- Covers two exhaust fans in the flat deck of an outdoor rover. It keeps fingers and stones over 6 mm out and lets warm air leave upward.
- Datum: the middle of four M3 threads in the deck, at ±122 mm lengthwise and ±62 mm across.
- The fan openings are 76 mm across, on the centreline, 34 mm behind and 56 mm ahead of the datum. The fans' own screws are flush with the deck.
- A hatch begins 131 mm behind the datum, and another cover 131 mm ahead of it. The deck is 270 mm wide.
- Rain may pass through; a pan below catches it.
- Two a year.

Since the deck is flat and the fan screws are flush, a plain sheet does the job. I cut it by laser from 1.5 mm 5052-H32, a grade that stands weather without paint. At 260 × 140 mm it keeps 1 mm from the hatch and from the next cover. Four 3.4 mm holes match the deck's threads.

The air passes through 5 mm holes, which stop a finger and a 6 mm stone. They stand 10 mm apart in 23 rows of 11, which leaves 5 mm of metal between neighbours.

The weak point is the open area. Each hole opens 19.6 mm² of every 100, so each fan blows through about a fifth of its opening, or some 890 mm². Holes outside the two openings lie on the deck and pass no air. The flow has to be measured on the first rover. If it falls short, a closer pitch can be cut from the same sheet at no tooling cost.

The model, in FreeCAD:

```python
"""Vent grille."""

import FreeCAD as App
import Part
from FreeCAD import Vector

GRILLE = (260, 140, 1.5)
GRILLE_HOLE = 5
GRILLE_PITCH = 10
GRILLE_GRID = (23, 11)
GRILLE_SCREWS = [(x, y) for x in (-122, 122) for y in (-62, 62)]
CLEAR = {3: 3.4, 4: 4.5, 5: 5.5, 6: 6.6, 8: 9}

length, width, thickness = GRILLE
columns, rows = GRILLE_GRID

grille = Part.makeBox(length, width, thickness, Vector(-length / 2, -width / 2, 0))
corners = [e for e in grille.Edges if abs(e.Length - thickness) < 1e-6]
grille = grille.makeFillet(3, corners)

holes = [
    Part.makeCylinder(CLEAR[3] / 2, thickness + 2, Vector(x, y, -1))
    for x, y in GRILLE_SCREWS
]
for i in range(columns):
    for j in range(rows):
        x = (i - (columns - 1) / 2) * GRILLE_PITCH
        y = (j - (rows - 1) / 2) * GRILLE_PITCH
        holes.append(Part.makeCylinder(GRILLE_HOLE / 2, thickness + 2, Vector(x, y, -1)))

grille = grille.cut(Part.makeCompound(holes))

result = grille
Part.show(result)
```
